- Middle housing of a robot joint actuator. Datum: rear face, z = 0; angles about the axis.
- Back plate at z = 0: 49.92 mm spigot, 1.75 deep; six M2 screws on radius 26.5 at 60, 120, 150, 210, 240, 300°; three 2 mm pins on radius 26.75 at 30, 252, 330°.
- Rotor: 48.4 mm across, z = 3.25 to 16.75.
- Gear support: 49.42 mm rim from z = 18.35; behind it three lugs, 15.5 mm wide, at 0, 90, 180°, out to radius 26.81, each with two radial M1.6 screws 9 apart at z = 11.75.
- Ring gear: 47.92 mm, seated at z = 29, with three 2 × 6 mm pins on radius 24 at 15, 135, 255°.
- Front cap 0.15 mm clear of the front face at z = 35, as it clamps the ring gear against its seat through the output bearing: six M2 on radius 26.5, every 60° from 30°; three 2 mm pins there at 75, 195, 285°.
- Cap and plate are 57 mm across; the outside runs flush.
- Peak torque 27 N m. Indoors. 3,000 a year.

All the seats share one axis, so I turn the barrel from 6061-T6 and then mill, drill, ream and tap it. A casting would need the same cuts.

The 50 mm bore clears the rotor by 0.8 mm and leaves a 3.5 mm wall, just enough for M2 threads and 2 mm pins. The pin holes are H7 without play, so this piece centres its neighbours.

The support's rim presses into a 49.4 mm seat. Ahead of it the bore opens to 54.5 mm over 7 mm to save weight. The 1.25 mm wall left there sees only 4 MPa of shear at 27 N m. A 1.5 mm rib with a 46 mm bore then gives the ring gear its shoulder.

Three keyways take the lugs. The radial screws' heads are sunk below the surface. The half seats for the ring gear's pins are 2.02 mm, so the pins take torque and don't pull the ring off centre.

The part in build123d (millimetres):

```python
"""Barrel."""

from math import radians, tan
from build123d import *

PIN_PLAY = 0.02  # play of the ring gear's pins in their half seats
EDGE = 0.2
LEAD = 0.3
CLEAR = {1.6: 1.8, 2: 2.2, 2.5: 2.7, 3: 3.2}  # ISO 273, fine, but medium for M1.6
PITCH = {1.6: 0.35, 2: 0.4, 2.5: 0.45, 3: 0.5}
DRILL_POINT = 140
DIAMETER, LENGTH = 57, 56.5
COVER_T = 6.5
PLATE_T = 4.75
BARREL_L = 35
Z_PLATE = COVER_T
Z_BARREL = Z_PLATE + PLATE_T
Z_CAP = Z_BARREL + BARREL_L
SHELL_SCREW_R, SHELL_THREAD = 26.5, 5.5
WINDOW_ANGLES = (60, 120, 150, 210, 240, 300)
NOTCH_ANGLES = (30, 90, 150, 210, 270, 330)
Z_LOCK, LOCK_PITCH, LOCK_ANGLES = 23, 9, (0, 90, 180)
LOCK_BORE, LOCK_SEAT = 3.3, 27.15
SHELL_PIN_D, SHELL_PIN_DEPTH, REAM_ROOM = 2, 4.3, 1  # pins in reamed holes centre the cap and the back plate and carry the torque
FRONT_PIN_ANGLES, REAR_PIN_R, REAR_PIN_ANGLES = (75, 195, 285), 26.75, (30, 252, 330)  # uneven, so that cap and back plate fit one way only
CROSS_ROLLER = (35, 46, 5, 40.2)
PLANET_BEARING = (3, 7, 2, 4.3)
FACE2 = 7
FACE1 = 2 * PLANET_BEARING[2]
WASHER_T = 0.15
END_PLAY = 0.1
SIDE_ROOM = WASHER_T + END_PLAY
ROOM2, ROOM1 = (face + 2 * SIDE_ROOM for face in (FACE2, FACE1))
RETAINER_T = 3
SHOULDER_T = 0.8
Z_RETAINER = LENGTH - RETAINER_T
Z_BEARING = Z_RETAINER - CROSS_ROLLER[2]
Z_FLANGE = Z_BEARING - SHOULDER_T
CARRIER2_T = 3
CARRIER1_T = 2.5
CARRIER_GAP = 0.3
WALL_T = 1.5
RING2_D = 48
KEY_D, KEY2_L, KEY2_ANGLES = 2, 6, (15, 135, 255)
KEY_SEAT_D = KEY_D + PIN_PLAY
Z_STAGE2 = Z_FLANGE - ROOM2
Z_CARRIER2 = Z_STAGE2 - CARRIER2_T
Z_CARRIER1 = Z_CARRIER2 - CARRIER_GAP - CARRIER1_T
Z_STAGE1 = Z_CARRIER1 - ROOM1
Z_WALL = Z_STAGE1 - WALL_T
Z_RING2 = Z_CAP - KEY2_L
BARREL_BORE, BARREL_RIB_D, BARREL_RIB_T, BARREL_RELIEF_D, BARREL_RELIEF_W = 50, 46, 1.5, 54.5, 7
LUG_BORE = 49.2
LUG_R = 24.35
LUG_ROUND = 2.5
LUG_SPAN = 25
LUG_END = 2
SUPPORT_WEB_T = 1.2
SUPPORT_SEAT_D = 49.4
Z_SUPPORT = Z_LOCK - LUG_END
LUG_L = Z_WALL - Z_SUPPORT
SUPPORT_STOP = LUG_L + SUPPORT_WEB_T
KEYWAY_L = Z_SUPPORT + SUPPORT_STOP - Z_BARREL


def around(radius, angles, z=0):
    return [Rot(0, 0, angle) * Pos(radius, 0, z) for angle in angles]


def chamfered(corners):
    """The points (radius, z) of a turned outline, with its chamfers."""
    points = [Vector(corner[0] / 2, corner[1]) for corner in corners]
    outline = []
    for k, (corner, point) in enumerate(zip(corners, points)):
        neighbours = (points[k - 1], points[(k + 1) % len(points)])
        outline += [point + (other - point).normalized() * corner[2] for other in neighbours] if len(corner) > 2 else [point]
    return [(point.X, point.Y) for point in outline]


def half_section(corners):
    with BuildSketch(Plane.XZ) as section:
        Polygon(*chamfered(corners), align=None)
    return section.sketch


def point_length(diameter):
    return diameter / 2 / tan(radians(DRILL_POINT / 2))


def tapped_depth(size, thread):
    """How deep the drill's full diameter goes for a thread of that length."""
    return thread + 2 * PITCH[size]


def blind_thread(size, thread):
    """A tapped hole, down from z = 0, with the tap drill's hole beyond it."""
    core, depth = size - PITCH[size], tapped_depth(size, thread)
    with BuildPart() as hole:
        revolve(half_section([(0, -depth - point_length(core)), (core, -depth), (core, -thread), (size, -thread), (size, 0), (0, 0)]), Axis.Z)
    return hole.part


def pin_seat(diameter=SHELL_PIN_D, reamed=SHELL_PIN_DEPTH, lead_in=False):
    """A reamed hole for a shell pin, down from z = 0, with the drill's hole beyond it."""
    core, depth = SHELL_PIN_D - 0.2, reamed + REAM_ROOM
    mouth = [(diameter, -EDGE), (diameter + 2 * EDGE, 0)] if lead_in else [(diameter, 0)]
    with BuildPart() as hole:
        revolve(half_section([(0, -depth - point_length(core)), (core, -depth), (core, -reamed), (diameter, -reamed), *mouth, (0, 0)]), Axis.Z)
    return hole.part


def lug_outline(play=0):
    with BuildSketch() as lug:
        SlotArc(Edge.make_circle(LUG_R, start_angle=-LUG_SPAN / 2, end_angle=LUG_SPAN / 2), 2 * (LUG_ROUND - play))
    return lug.sketch


def lock_places(radius):
    """The six radial screws: each place has its z outward."""
    return [Rot(0, 0, angle) * Pos(radius, side * LOCK_PITCH / 2, 0) * Rot(0, 90, 0) for angle in LOCK_ANGLES for side in (-1, 1)]


RING2_SEAT = Z_RING2 - Z_BARREL
BARREL_RIB = RING2_SEAT - BARREL_RIB_T
BARREL_PROFILE = [(BARREL_BORE, 0, LEAD), (DIAMETER, 0, EDGE / 2), (DIAMETER, BARREL_L, EDGE / 4), (RING2_D, BARREL_L, LEAD),
                  (RING2_D, RING2_SEAT), (BARREL_RIB_D, RING2_SEAT), (BARREL_RIB_D, BARREL_RIB), (SUPPORT_SEAT_D, BARREL_RIB),
                  (SUPPORT_SEAT_D, KEYWAY_L), (BARREL_BORE, KEYWAY_L)]

with BuildPart() as barrel:
    revolve(half_section(BARREL_PROFILE), Axis.Z)
    with Locations((0, 0, BARREL_RIB - BARREL_RELIEF_W / 2)):  # lightens the wall
        Cylinder(BARREL_RELIEF_D / 2, BARREL_RELIEF_W, mode=Mode.SUBTRACT)
    with BuildSketch():  # keyways for the gear support's lugs
        with Locations(*around(0, LOCK_ANGLES)):
            add(lug_outline())
    extrude(amount=KEYWAY_L, mode=Mode.SUBTRACT)
    with Locations(*around(RING2_D / 2, KEY2_ANGLES, BARREL_L)):  # half seats of the ring gear's pins
        Hole(KEY_SEAT_D / 2, KEY2_L)
    with Locations(*around(SHELL_SCREW_R, NOTCH_ANGLES, BARREL_L), *[place * Rot(180, 0, 0) for place in around(SHELL_SCREW_R, WINDOW_ANGLES)]):
        add(blind_thread(2, SHELL_THREAD), mode=Mode.SUBTRACT)
    with Locations(*around(SHELL_SCREW_R, FRONT_PIN_ANGLES, BARREL_L), *[place * Rot(180, 0, 0) for place in around(REAR_PIN_R, REAR_PIN_ANGLES)]):
        add(pin_seat(), mode=Mode.SUBTRACT)
    with Locations(*[Pos(0, 0, Z_LOCK - Z_BARREL) * place for place in lock_places(DIAMETER / 2)]):
        CounterBoreHole(CLEAR[1.6] / 2, LOCK_BORE / 2, DIAMETER / 2 - LOCK_SEAT, (DIAMETER - LUG_BORE) / 2)

result = barrel.part
```
